Three terminals in a 250 V plug must be parted from each other, with copper in view and loosened screws and plates kept in; 200,000 covers are needed a year. From the plug's face and axis, an insert ends at 10 mm with a 38.9 mm skirt bore, three 7.5 mm bosses for 3.5 mm screws on a 37 mm circle (60, 180, 300 degrees, anticlockwise, facing the blades) and a central hole for a 3 mm screw, while the housing's ledge lies at 12 mm in a 44.3 mm bore with a 3 mm key at 25 degrees. Behind the ledge the housing is 42 mm wide, with a screw boss of up to 7.5 mm in line with each of the insert's. Each terminal (110, 250, 350 degrees) has a 16 × 1.8 mm tail, 13.1 mm out, to 26.5 mm, a screw at 18.5 mm with a 9.5 mm head outside, a 13.6 × 15 × 3 mm plate inside that opens 4.2 mm, and a core from the rear, up to 3.2 mm bare and 5.5 mm insulated.

Copper in view and live parts inside call for clear flame-retardant polycarbonate, injection moulded. A 2 mm flange is held between insert and ledge, and three forks, 2 mm high, fit the skirt and bosses and set the angle. The forks' inner faces are cut back 0.6 mm, which leaves them 1.2 mm thick. With the full 1.8 mm wall, a fork would overhang the lead-in of each pocket by 0.5 mm at one outer corner, and the mould's straight core couldn't leave it.

Each terminal gets a pocket with walls about 1.8 mm thick. Small ribs and pads press 0.1 mm into the tail and hold it still. The pocket's back wall stops the plate when it is open, and a gusset in one corner admits a plate with a matching cut corner one way only.

The window over each screw is 7 mm wide. A screwdriver passes, but the 9.5 mm head doesn't, so undoing the screw pushes the plate open.

Cores enter by flared wells 6.2 mm wide, which narrow to a 3.8 mm throat beside the screw. The throat guides the strands and stops thicker insulation.

The model, in CadQuery:

```python
"""Terminal cover. The plug's face is z = 0, and the cord leaves toward -z, so depths from the face are negative."""

from math import cos, radians, sin, sqrt, tan
import cadquery as cq

DRAFT, FINE_DRAFT = 1, 0.6
PLAY = 0.2
WALL = 1.8
LEAD_IN = 0.5
TAIL_CRUSH = 0.1
BLADE_CIRCLE, BLADE_T = 25, 1.8
BLADE_IN, BLADE_OUT = (BLADE_CIRCLE - BLADE_T) / 2, (BLADE_CIRCLE + BLADE_T) / 2
POLES = 250, 110, 350  # ground G, narrow blade X, wide blade Y
TAIL_W = 16
TAIL_END = -26.5
JOGGLE = 1.5  # the waist sets the tail outward, to make room for the clamp plate
TAIL_IN, TAIL_OUT = BLADE_IN + JOGGLE, BLADE_OUT + JOGGLE
FACE_D = 44
SCREW_CIRCLE = 37
SCREW_AT = 60
NOTCH_H = 3
INSERT_H = 10
SKIRT_T = 2.5
BOSS_D = 7.5
BACK_R = FACE_D / 2 - (INSERT_H - 2 * NOTCH_H) * tan(radians(FINE_DRAFT))
INDEX_AT, INDEX_W, INDEX_Z = 25, 3, -4  # the key that sets the insert one way in the housing
TERMINAL_Z, WIRE_GAP, THROAT_D = -18.5, 4.2, 3.8
TERMINAL_D = 4.83
TERMINAL_L = 9.5
TERMINAL_HEAD_D = 9.5
PLATE_T = 3
PLATE_W = 13.6
PLATE_BEVEL = 1.6
HEEL_H = 1.2
TOOTH_H = 0.3
CORNER_CUT = 3  # a cut corner of the plate and a gusset in its pocket keep the heel away from the core
CORE_AT = TAIL_IN - (WIRE_GAP - TOOTH_H) / 2, (TERMINAL_D + PLAY + THROAT_D) / 2  # the core lies beside the screw
FLANGE_D, COVER_T, COVER_HUB_D, COVER_HUB_X, SINK_D = 43.8, 2, 16, 2.5, 6.4
FORK_ARC, FORK_H, FORK_PLAY = 50, 2, 0.1
FORK_CUT = 0.6  # off the forks' inner faces, so that they don't overhang the pockets' lead-ins
HOOD_D, HOOD_ROOM, WINDOW_D = 40.8, 3.1, 7
POCKET_PLAY, POCKET_LEAD, RIB_R, INNER_RIBS = 0.35, 2, 0.6, 15.2
PADS, PAD_W, PAD_H = 7, 1.4, 0.4
POCKET_END = TAIL_END + TAIL_CRUSH - PAD_H
COVER_END = POCKET_END - COVER_T
WELL_D, WELL_H, WELL_FLARE = 6.2, 5, 3  # a well takes insulation of 5.8
LEDGE_D = 42
LEDGE_Z = -INSERT_H - COVER_T
SCREW_D = 3.5
COVER_SCREW_D = 3
CLEARANCE = 0.4


def level(z):
    return cq.Workplane("XY", origin=(0, 0, z))


def lean(height, angle=DRAFT):
    return abs(height) * tan(radians(angle))


def polar(radius, angle):
    return radius * cos(radians(angle)), radius * sin(radians(angle))


def turned(body, angle):
    return body.rotate((0, 0, 0), (0, 0, 1), angle)


def loft(*wires):
    return cq.Workplane(obj=cq.Solid.makeLoft(list(wires), True))


def wall_round(outline, wall, height):
    """An outline grown by a wall with round corners, and extruded with a fine draft."""
    end = outline.moved(cq.Location((0, 0, height)))
    return loft(outline.offset2D(wall)[0], end.offset2D(wall - lean(height, FINE_DRAFT))[0])


def keyway():
    """Room for the housing's key, in the insert's skirt and the cover's flange."""
    key = (
        level(LEDGE_Z)
        .center(LEDGE_D / 2 - PLAY + INDEX_W / 2, 0)
        .rect(INDEX_W, INDEX_W + 2 * PLAY)
        .extrude(INDEX_Z + PLAY - LEDGE_Z, taper=FINE_DRAFT)
    )
    return turned(key, INDEX_AT)


def pocket(z, grow):
    """Room for one terminal, from the axis outward: screw tip, clamp plate, blade tail. The open plate stops on its room's back."""
    back, bevel = TAIL_IN - WIRE_GAP - PLATE_T + PLAY, PLATE_BEVEL - PLAY
    shift = grow * tan(radians(22.5))  # along the sides, at the ends of the bevel
    side = [
        (TAIL_OUT - TERMINAL_L - grow, TERMINAL_D / 2 + grow),
        (back - grow, TERMINAL_D / 2 + grow),
        (back - grow, PLATE_W / 2 - bevel + shift),
        (back + bevel - shift, PLATE_W / 2 + grow),
        (TAIL_IN - grow, PLATE_W / 2 + grow),
        (TAIL_IN - grow, TAIL_W / 2 + grow),
        (TAIL_OUT + grow, TAIL_W / 2 + grow),
    ]
    points = [(x, -y, z) for x, y in side] + [(x, y, z) for x, y in reversed(side)]
    return cq.Wire.makePolygon([cq.Vector(*p) for p in points], close=True)


def terminal_room():
    """The pocket, with its lead-in and the crush ribs and pads that hold the tail, and the gusset that keys the plate; beyond it, the screw head's room and window."""
    off, middle = RIB_R - TAIL_CRUSH, (TAIL_IN + TAIL_OUT) / 2
    depth = -POCKET_END - INSERT_H
    room = loft(pocket(-INSERT_H, POCKET_PLAY), pocket(POCKET_END, POCKET_PLAY - lean(depth, FINE_DRAFT)))
    rib_points = []
    for side in -1, 1:
        rib_points += [
            (TAIL_IN - off, side * INNER_RIBS / 2),
            (middle, side * (TAIL_W / 2 + off)),
            (TAIL_OUT + off, side * PLATE_W / 2),
        ]
    ribs = level(POCKET_END).pushPoints(rib_points).circle(RIB_R).extrude(depth, taper=DRAFT)
    pads = (
        level(POCKET_END)
        .pushPoints([(middle, -PADS / 2), (middle, PADS / 2)])
        .rect(PAD_W, PAD_W)
        .extrude(PAD_H)
    )
    gusset = (
        cq.Workplane("YZ")
        .center(-PLATE_W / 2 - POCKET_PLAY, POCKET_END)
        .polygon(4, 2 * (CORNER_CUT + LEAD_IN))
        .extrude(TAIL_IN - HEEL_H)
    )
    lead = loft(pocket(-INSERT_H, POCKET_PLAY + LEAD_IN), pocket(-INSERT_H - POCKET_LEAD, 0))
    # The window is smaller than the head, so the screw stays, and drives its plate open when it is undone
    head = (
        level(-INSERT_H)
        .center(TAIL_OUT + HOOD_ROOM / 2, 0)
        .rect(HOOD_ROOM, TERMINAL_HEAD_D + 2 * POCKET_PLAY)
        .extrude(TERMINAL_Z - TERMINAL_HEAD_D / 2 - POCKET_PLAY + INSERT_H, taper=FINE_DRAFT)
    )
    top = WINDOW_D / 2 + lean(TERMINAL_Z)
    window = (
        cq.Workplane("YZ", origin=(TAIL_OUT, 0, 0))
        .moveTo(-WINDOW_D / 2, TERMINAL_Z)
        .threePointArc((0, TERMINAL_Z - WINDOW_D / 2), (WINDOW_D / 2, TERMINAL_Z))
        .lineTo(top, 0)
        .lineTo(-top, 0)
        .close()
        .extrude(HOOD_D / 2)
        .intersect(level(COVER_END).circle(HOOD_D / 2).extrude(-COVER_END))
    )
    return room.cut(ribs).cut(pads).cut(gusset).union(lead).union(head).union(window)


def tower():
    """The wall round one terminal, the hood over its screw, and the tube of its well."""
    wall = wall_round(pocket(-INSERT_H, POCKET_PLAY), WALL, COVER_END + INSERT_H)
    # The hood's outline, less the radius of its corners
    hood_r, half = HOOD_D / 2 - COVER_T, TERMINAL_HEAD_D / 2 + POCKET_PLAY
    corner_x = sqrt(hood_r**2 - half**2)
    outline = (
        level(-INSERT_H)
        .moveTo(TAIL_OUT + COVER_T, half)
        .lineTo(TAIL_OUT + COVER_T, -half)
        .lineTo(corner_x, -half)
        .threePointArc((hood_r, 0), (corner_x, half))
        .close()
        .val()
    )
    hood = wall_round(outline, COVER_T, TERMINAL_Z - TERMINAL_HEAD_D / 2 - COVER_T + INSERT_H)
    tube = (
        level(-INSERT_H)
        .center(*CORE_AT)
        .circle(WELL_D / 2 + COVER_T)
        .extrude(COVER_END - WELL_H + INSERT_H, taper=FINE_DRAFT)
    )
    return wall.union(hood).union(tube)


def well():
    """A well takes a core's insulation and leads its strands past the terminal screw."""
    return (
        cq.Workplane("XZ", origin=(*CORE_AT, 0))
        .polyline([
            (0, COVER_END - WELL_H),
            (WELL_D / 2 + lean(WELL_H, WELL_FLARE), COVER_END - WELL_H),
            (WELL_D / 2, COVER_END),
            (THROAT_D / 2, COVER_END + COVER_T),
            (0, COVER_END + COVER_T),
        ])
        .close()
        .revolve(360, (0, 0, 0), (0, 1, 0))
    )


def cover_outside():
    """The cover with what opens to the rear: the sunk seat of its screw, and three wells."""
    body = level(-INSERT_H).circle(FLANGE_D / 2).extrude(-COVER_T).edges("<Z").chamfer(LEAD_IN)
    hub = (
        level(-INSERT_H)
        .center(COVER_HUB_X, 0)
        .circle(COVER_HUB_D / 2)
        .extrude(COVER_END + INSERT_H, taper=FINE_DRAFT)
    )
    body = body.union(hub)
    for at in POLES:
        body = body.union(turned(tower(), at)).cut(turned(well(), at))
    sink = level(LEDGE_Z).circle(SINK_D / 2).extrude(COVER_END - LEDGE_Z, taper=-FINE_DRAFT)
    return body.cut(sink)


def fork():
    """A fork fits inside the insert's skirt and round one of its screw bosses."""
    outer = BACK_R - SKIRT_T - FORK_PLAY
    inner = outer - WALL
    boss = level(-INSERT_H).center(SCREW_CIRCLE / 2, 0).circle(BOSS_D / 2 + FORK_PLAY).extrude(FORK_H)
    return (
        level(-INSERT_H)
        .moveTo(*polar(inner, -FORK_ARC / 2))
        .threePointArc((inner, 0), polar(inner, FORK_ARC / 2))
        .lineTo(*polar(outer, FORK_ARC / 2))
        .threePointArc((outer, 0), polar(outer, -FORK_ARC / 2))
        .close()
        .extrude(FORK_H)
        .cut(boss)
        .edges(">Z")
        .chamfer(LEAD_IN)
        .cut(level(-INSERT_H).circle(inner + FORK_CUT).extrude(FORK_H))
    )


part = cover_outside().cut(keyway())
for at in POLES:
    part = part.cut(turned(terminal_room(), at))
# Three forks fit inside the insert's skirt and round its screw bosses, and set the cover's place and angle
for i in range(3):
    part = part.union(turned(fork(), SCREW_AT + 120 * i))
screw_holes = (
    cq.Workplane("XY")
    .polarArray(SCREW_CIRCLE / 2, SCREW_AT, 360, 3)
    .circle((SCREW_D + CLEARANCE) / 2)
    .extrude(-FACE_D)
)
cover_screw_hole = cq.Workplane("XY").circle((COVER_SCREW_D + CLEARANCE) / 2).extrude(-FACE_D)

result = part.cut(screw_holes).cut(cover_screw_hole)
```
